The electronics box of a drone needs a floor that carries its boards and closes the hood from below. Datum: the box's centre, x toward the tail.

- Hood: 320.8 mm between its end walls, 170 mm wide outside. Eight bosses for 2.9 mm screws at x ±62 and ±135, y ±71.5.
- Three boards on M2.5 standoffs, in rectangles of 48 x 64 mm round (118, 0), 44 x 34 round (-118, -24) and 58 x 49 round (-115, 32).
- Four locating pins with 6 mm spigots at (74, ±68) and (-74, ±58). They stand in the drone's aluminium frame, where the front pair, at x -74, has 0.5 mm of play each way.
- A connector at (64, 0), whose flange of 12.5 x 39 mm lies within the floor's thickness.

The contents weigh about 0.2 kg. The hood, with its mast, antennas and side panels, weighs about 0.4 kg more and is held only by this floor, which passes the load to the pins; allow 3 g. Rubber feet support the floor from below. -10 to +45 °C. 60 a year.

A flat sheet does everything here, because the hood brings its own bosses and the boards their standoffs. I choose 2 mm ABS. It insulates under the boards and weighs about 115 g, where aluminium would weigh nearly 300 g. It is less stiff, but 0.6 kg at 3 g is only 18 N, and the rubber feet hold it up between the screws. The hood's share is 12 N. Even if the four outer screws take it all, 3 N each and up to 63 mm from a pin, a strip 20 mm wide sees about 14 MPa, and ABS bears some 40.

The length is 320.2 mm, 0.3 mm short of the hood at each end. The width is the hood's own 170 mm, so the sides finish flush.

The holes are sized by duty: 3.4 mm for the hood's screws, 2.9 mm for the standoffs' M2.5, and 6.1 mm for the spigots, which should place the floor closely. At -10 °C the ABS shrinks about 0.3 mm more than the frame over the 148 mm from the rear pins to the front ones, which the front pins' play allows. A window of 14 x 40.5 mm lets the connector's flange sit inside the thickness with 0.75 mm all round. The router cuts outline, window and all 24 holes in one clamping.

CAD program (CadQuery, mm):

```python
"""Box floor."""

import cadquery as cq

M25, M3 = 2.5, 3
CLEAR = {M25: 2.9, M3: 3.4}
CORNER_R = 2.2
BOX_L = 324
BOX_W = 170
BOX_WALL = 1.6
BOX_FLOOR_T = 2
BOX_PLAY = 0.3
FLOOR_BOSSES_X = (-135, -62, 62, 135)
FLOOR_BOSS_Y = 71.5
REAR_DOCK_PIN, FRONT_DOCK_PIN = (74, 68), (-74, 58)  # unequal, so that the box goes on one way only
DOCK_FLOOR_HOLE = 6.1
DOCK_X = 64
DOCK_FLOOR_WINDOW = (14, 40.5)
CARDS = {  # middle, size, hole pattern
    "Interface board": ((118, 0), (56, 72), (48, 64)),
    "RTK receiver": ((-118, -24), (51, 41), (44, 34)),
    "Logger": ((-115, 32), (65, 56), (58, 49)),
}
QUARTERS = [(1, 1), (-1, 1), (-1, -1), (1, -1)]


def four(x, y):
    """A point in all four quarters."""
    return [(sx * x, sy * y) for sx, sy in QUARTERS]


def both(x, y):
    """A point on both sides of the centre line."""
    return [(x, y), (x, -y)]


def around(centre, pattern):
    """The corners of a rectangular hole pattern."""
    return [(centre[0] + x, centre[1] + y) for x, y in four(pattern[0] / 2, pattern[1] / 2)]


DOCK_PINS = both(*REAR_DOCK_PIN) + both(*FRONT_DOCK_PIN)
FLOOR_SCREWS = [p for x in FLOOR_BOSSES_X for p in both(x, FLOOR_BOSS_Y)]
CARD_SCREWS = [p for at, _, pattern in CARDS.values() for p in around(at, pattern)]

window = (
    cq.Workplane("XY")
    .center(DOCK_X, 0)
    .rect(*DOCK_FLOOR_WINDOW)
    .extrude(BOX_FLOOR_T)
    .edges("|Z")
    .fillet(CORNER_R)
)

floor = (
    cq.Workplane("XY")
    .rect(BOX_L - 2 * (BOX_WALL + BOX_PLAY), BOX_W)
    .extrude(BOX_FLOOR_T)
    .edges("|Z")
    .fillet(1)
    .cut(window)
    .faces(">Z")
    .workplane(origin=(0, 0, 0))
    .pushPoints(CARD_SCREWS)
    .hole(CLEAR[M25])
    .pushPoints(FLOOR_SCREWS)
    .hole(CLEAR[M3])
    .pushPoints(DOCK_PINS)
    .hole(DOCK_FLOOR_HOLE)
)

result = floor
```
